Please join a robot's forearm tube to the reducer that rolls it. Zero is the reducer's output face, forward positive; angles run from the top, anticlockwise seen from the front.

Output: 110 mm across, eight M5 threads on 100 from 22.5°, 11 deep. A cable sleeve's loose rim, 55.8 × 2.85, lies on this face and must be kept there. The fixed case, 142 mm across, ends at −15, with screw heads 5 high on a 132 circle. The elbow housing's face is at −19. Tube: end at +14, pilot 81.96, outside 83, bore 59, eight M5 threads on 71 from 0°, and a slot for a 5 mm dowel at 22.5° on that circle. A setting key 16 mm wide must find a notch at 225°.

An emergency stop bends the joint with up to 960 N m; torque is 150 N m. Chips and mist. 100 a year.

Both neighbours are round and bolted on circles, so this is a turned disc of 6061, 160 mm across and 35 long, drilled from both sides.

The two screw circles work from opposite sides. The tube's eight M5 go in from behind, heads sunk 6 mm in the seat, before the collar meets the reducer. The reducer's eight then go in from the front, beside the tube, with 12 mm of metal under their heads. In the emergency stop the tube's screws see 4 × 960 / (8 × 0.071) = 6.8 kN each, so they must be class 12.9.

A 110 mm register 2 mm deep centres it on the output, and an 82 mm socket 4 mm deep takes the tube. A 56 mm recess, 3 deep, traps the sleeve's rim with 0.15 mm of play.

A skirt of 148 mm bore reaches back over the case and its screw heads and stops 2 mm from the elbow, which keeps coarse chips out. Finer ones and mist pass this gap, so the reducer needs a seal of its own at the output. The notch is 16 mm wide and 12 deep.

The model, in FreeCAD:

```python
"""Collar. z = 0 is the skirt's rear end, 17 mm behind the reducer's output face; +z points forward, +x to the top."""

import math
import FreeCAD as App
import Part
from FreeCAD import Vector

CLEARANCE = {2: 2.2, 3: 3.4, 4: 4.5, 5: 5.5, 6: 6.6, 8: 9, 10: 11, 12: 13.5, 16: 18}
COUNTERBORE = {3: 6, 4: 8, 5: 10, 6: 11, 8: 15, 10: 18, 16: 36}
REDUCER_4_SEAT = 214
COLLAR_D, COLLAR = 160, (227, 262)
TUBE_PILOT = 82
TUBE_SOCKET = 4
RING_PCD = 100
ORIGIN, UP, DOWN = Vector(0, 0, 0), Vector(0, 0, 1), Vector(0, 0, -1)


def polar(radius, angle, z=0):
    return Vector(radius * math.cos(math.radians(angle)), radius * math.sin(math.radians(angle)), z)


def bolt_circle(count, pcd, start=0):
    return [polar(pcd / 2, start + 360 * k / count) for k in range(count)]


def half_section(points):
    """Points (radius, height) on the XZ plane."""
    return [Vector(r, 0, z) for r, z in points]


def clear(level, way, spots, size, depth, sink):
    """Through holes for screws, counterbored by sink."""
    holes = []
    for spot in spots:
        mouth = spot + Vector(0, 0, level)
        hole = Part.makeCylinder(CLEARANCE[size] / 2, depth, mouth, way)
        holes.append(hole.fuse(Part.makeCylinder(COUNTERBORE[size] / 2, sink, mouth, way)))
    return holes


def dowelled(spot, d, depth):
    """A reamed blind hole, with its drill point below."""
    drill = (d - 0.2) / 2
    tip = depth + 1 + drill / math.tan(math.radians(140 / 2))
    section = half_section([(0, 0), (d / 2, 0), (d / 2, -depth), (drill, -depth), (drill, -depth - 1), (0, -tip), (0, 0)])
    return Part.Face(Part.makePolygon(section)).revolve(ORIGIN, UP, 360).translated(spot)


RING_HOLES = bolt_circle(8, RING_PCD, 22.5)
TUBE_HOLES = bolt_circle(8, 71)
ZERO_4_ANGLE, ZERO_4_W = 225, 16
COLLAR_L, COLLAR_SEAT = COLLAR[1] - COLLAR[0], REDUCER_4_SEAT + 30 - COLLAR[0]
SLEEVE_RIM = (56, 3)
RIM_R, RIM_Z = SLEEVE_RIM[0] / 2, COLLAR_SEAT + SLEEVE_RIM[1]
COLLAR_R, PILOT_R, SOCKET_Z = COLLAR_D / 2, TUBE_PILOT / 2, COLLAR_L - TUBE_SOCKET
ROUND = 5

# from the rounded front edge inward, through the bore and back along the outside
COLLAR_SECTION = half_section([
    (COLLAR_R - ROUND, COLLAR_L),
    (PILOT_R + 0.4, COLLAR_L), (PILOT_R, COLLAR_L - 0.4),
    (PILOT_R, SOCKET_Z),
    (24 + 1, SOCKET_Z), (24, SOCKET_Z - 1),
    (24, RIM_Z + 0.5), (24 + 0.5, RIM_Z),
    (RIM_R, RIM_Z),
    (RIM_R, COLLAR_SEAT + 0.4), (RIM_R + 0.4, COLLAR_SEAT),
    (55, COLLAR_SEAT),
    (55, COLLAR_SEAT - 2 + 0.5), (55 + 0.5, COLLAR_SEAT - 2),
    (74, COLLAR_SEAT - 2),
    (74, 0),
    (COLLAR_R - 0.5, 0), (COLLAR_R, 0.5),
    (COLLAR_R, COLLAR_L - ROUND),
])
middle = Vector(COLLAR_R - ROUND, 0, COLLAR_L - ROUND) + Vector(1, 0, 1).normalize() * ROUND
front_edge = Part.Arc(COLLAR_SECTION[-1], middle, COLLAR_SECTION[0]).toShape()
profile = Part.Wire(Part.makePolygon(COLLAR_SECTION).Edges + [front_edge])
part = Part.Face(profile).revolve(ORIGIN, UP, 360)

tube_holes = clear(COLLAR_SEAT, UP, TUBE_HOLES, 5, SOCKET_Z - COLLAR_SEAT, sink=6)
reducer_holes = clear(COLLAR_L, DOWN, RING_HOLES, 5, COLLAR_L - COLLAR_SEAT, sink=6)

zero_notch = Part.makeBox(96 - 66, ZERO_4_W, 12, Vector(66, -ZERO_4_W / 2, COLLAR_L - 12))
inner_corners = [e for e in zero_notch.Edges if abs(e.CenterOfMass.x - 66) < 0.01 and e.BoundBox.ZLength > 1]
zero_notch = zero_notch.makeFillet(5.5, inner_corners)
zero_notch.rotate(ORIGIN, UP, ZERO_4_ANGLE)

dowel = dowelled(polar(71 / 2, 22.5, SOCKET_Z), 5, 6)

result = part.cut(tube_holes + reducer_holes + [zero_notch, dowel])
Part.show(result)
```
